We need the joint between a drone's landing leg and the underside of its hub plate. The datum is the point where the leg's axis meets the plate's underside. The plate is level and has four M3 clearance holes at (±14, ±14) mm from there. The leg leans outward 22.5 degrees going down. It is a tube of 20.64 mm outside and 18.84 mm inside, its end is 7.9 mm down the axis, and it has a 2.6 mm locating hole 19 mm down, facing fore or aft. The leg must come out for repair and go back at the same angle and height. Its foot is 340 mm down the axis and 130 mm outboard; the leg yields at about 620 N upward there, and the socket should last as long. A tilted landing can also pull a leg out with 420 N. Outdoor use, 1,200 a year.

The socket turns a level face into a sloping bore, which suits milling from 6061: along the leg, from the side, then on an angle plate for the top face.

The block is 38 x 36 mm with four M3 threads, 7 mm deep. The 620 N at the foot acts 111 mm outboard of the block's outer edge. The two inboard screws, 33 mm from that edge, take about 1,040 N each, or 207 MPa.

The leg enters a 20.79 mm bore and pushes against a shoulder, since the block is drilled on through at only 18.5 mm; that also saves weight. Below the block a split ring with two M3 pinch screws grips the leg. A 1.2 mm cross cut under the block frees the ring's jaws, which could not close otherwise. An M4 thread takes a dog-point peg into the leg's hole and restores its angle.

The ring's 2.6 mm wall under full bending, and its grip against 420 N, are still to be tested.

The part in FreeCAD (millimetres):

```python
"""Leg socket. The origin is where the leg's axis meets the hub plate's underside.
z runs up along the leg and x outboard, so the level plate lies tilted by 22.5 degrees here."""

import math
import FreeCAD as App
import Part
from FreeCAD import Vector

ARM_Z = 355
LEAD_IN = 0.5
M3_HOLE = 3.4
PLATE_T, HUB_GAP = 2, 40
SOCKET_PLAY = 0.15
LUG_W = 12
LUG_BLEND = 6
LUG_EDGE = 1.5
SPOT_D = 6.35
SLIT = 1.2
SAW_D = 40
POST_DEPTH = 8
PEG_D = 4
SPLAY = 22.5
LEG_D = 20.637
LEG_FROM = 10
LEG_L = 322
FOAM_D = 38
RING_D, RING_LUG, RING_PINCH, LEG_SAW_X = 26, 20.5, 16.8, 29
LEG_SOCKET_SCREW, LEG_SOCKET_BLOCK, LEG_SOCKET_W = 14, (-20.5, 17.5), 36
LEG_SOCKET_SHOULDER, LEG_SOCKET_L, LEG_SOCKET_PINCH, LEG_SOCKET_SAW, LEG_SOCKET_PEG = 14, 35, (21, 30.5), 20, 19
LEG_RELIEF_X = -4  # a cross cut under the shoulder frees the clamp's jaws from the block
LEG_SOCKET_HOLLOW = 18.5  # the block is drilled through within the leg's seat to save weight
HUB_BOTTOM = ARM_Z - HUB_GAP / 2 - PLATE_T
COS_SPLAY = math.cos(math.radians(SPLAY))
SKID_Z = FOAM_D / 2
LEG_SPAN = (HUB_BOTTOM - SKID_Z) / COS_SPLAY
LEG_STOP = LEG_SPAN - LEG_FROM - LEG_L
LEG_BORE = LEG_D + SOCKET_PLAY

X, Y, Z = Vector(1, 0, 0), Vector(0, 1, 0), Vector(0, 0, 1)


def corners(x, y):
    return [(x, y), (-x, y), (-x, -y), (x, -y)]


def ring_section(d, lug):
    """Round sleeve with a pinch lug that reaches to -lug."""
    r = d / 2
    blend_x = LUG_W / 2 + LUG_BLEND
    blend = Vector(blend_x, -math.sqrt((r + LUG_BLEND) ** 2 - blend_x ** 2), 0)
    on_ring = blend * (r / (r + LUG_BLEND))
    on_lug = blend - X * LUG_BLEND
    blend_mid = blend + (on_ring + on_lug - blend * 2).normalize() * LUG_BLEND
    corner = Vector(LUG_W / 2 - LUG_EDGE, LUG_EDGE - lug, 0)
    corner_mid = corner + Vector(1, -1, 0).normalize() * LUG_EDGE
    points = [on_ring, blend_mid, on_lug, corner + X * LUG_EDGE, corner_mid, corner - Y * LUG_EDGE]
    mirrored = [Vector(-p.x, p.y, 0) for p in points]

    curves = [Part.Arc(points[0], Vector(0, r, 0), mirrored[0]), Part.LineSegment(points[5], mirrored[5])]
    for p in (points, mirrored):
        curves += [Part.Arc(p[0], p[1], p[2]), Part.LineSegment(p[2], p[3]), Part.Arc(p[3], p[4], p[5])]
    edges = [c.toShape() for c in curves]
    return Part.Face(Part.Wire(Part.sortEdges(edges)[0]))


def saw_cut(start, end):
    """What the slitting saw sweeps between two places of its centre."""
    a = Vector(start[0], -SLIT / 2, start[1])
    b = Vector(end[0], -SLIT / 2, end[1])
    along = (b - a).normalize() * (SAW_D / 2)
    side = Y.cross(along)
    curves = [
        Part.Arc(a + side, a - along, a - side),
        Part.LineSegment(a - side, b - side),
        Part.Arc(b - side, b + along, b + side),
        Part.LineSegment(b + side, a + side),
    ]
    return Part.Face(Part.Wire([c.toShape() for c in curves])).extrude(Y * SLIT)


def pinch_holes(places):
    """For M3 screws across a lug, at (x, z): spot face and clearance on the +y side, thread on the other."""
    holes = []
    for x, z in places:
        holes.append(Part.makeCylinder(1.5, LUG_W, Vector(x, 0, z), Vector(0, -1, 0)))
        holes.append(Part.makeCylinder(M3_HOLE / 2, LUG_W, Vector(x, 0, z), Y))
        holes.append(Part.makeCylinder(SPOT_D / 2, LUG_W, Vector(x, LUG_W / 2, z), Y))
    return holes


def mouth(shape, z, d):
    """The edges of a round opening in a flat end face."""
    return [
        e for e in shape.Edges
        if isinstance(e.Curve, Part.Circle)
        and abs(e.Curve.Radius - d / 2) < 1e-4
        and abs(e.CenterOfMass.z - z) < 1e-4
    ]


LEVEL = App.Placement(Vector(0, 0, 0), App.Rotation(Y, SPLAY))  # a level plane, seen from a leg

back, front = LEG_SOCKET_BLOCK
block = Part.makeBox(front - back, LEG_SOCKET_W, 2 * LEG_SOCKET_SHOULDER,
                     Vector(back, -LEG_SOCKET_W / 2, -LEG_SOCKET_SHOULDER))
block = block.makeFillet(4, [e for e in block.Edges if e.BoundBox.ZLength > 1])
above = Part.makeBox(100, 100, 50, Vector(-50, -50, 0)).transformed(LEVEL.toMatrix())
block = block.cut(above)

ring = ring_section(RING_D, RING_LUG)
ring.rotate(Vector(0, 0, 0), Z, -90)
ring.translate(Vector(0, 0, -LEG_SOCKET_L))
socket = block.fuse(ring.extrude(Z * (LEG_SOCKET_L - LEG_SOCKET_SHOULDER))).removeSplitter()

socket = socket.cut(Part.makeCylinder(LEG_BORE / 2, LEG_SOCKET_L, Vector(0, 0, -LEG_STOP - LEG_SOCKET_L)))
socket = socket.cut(Part.makeCylinder(LEG_SOCKET_HOLLOW / 2, 2 * LEG_SOCKET_SHOULDER,
                                      Vector(0, 0, -LEG_SOCKET_SHOULDER)))
socket = socket.makeChamfer(LEAD_IN, mouth(socket, -LEG_SOCKET_L, LEG_BORE))

cuts = []
for x, y in corners(LEG_SOCKET_SCREW, LEG_SOCKET_SCREW):
    cuts.append(Part.makeCylinder(1.5, POST_DEPTH - 1, LEVEL.multVec(Vector(x, y, 0)),
                                  LEVEL.Rotation.multVec(Vector(0, 0, -1))))
cuts.append(Part.makeCylinder(PEG_D / 2, RING_D, Vector(0, 0, -LEG_SOCKET_PEG), Y))
cuts += pinch_holes([(-RING_PINCH, -z) for z in LEG_SOCKET_PINCH])
cuts.append(saw_cut((-LEG_SAW_X, -LEG_SOCKET_L), (-LEG_SAW_X, -LEG_SOCKET_SAW)))
cuts.append(Part.makeBox(RING_LUG, LEG_SOCKET_W, SLIT,
                         Vector(LEG_RELIEF_X - RING_LUG, -LEG_SOCKET_W / 2, -LEG_SOCKET_SHOULDER - SLIT)))
for tool in cuts:
    socket = socket.cut(tool)

result = socket.removeSplitter()
Part.show(result)
```
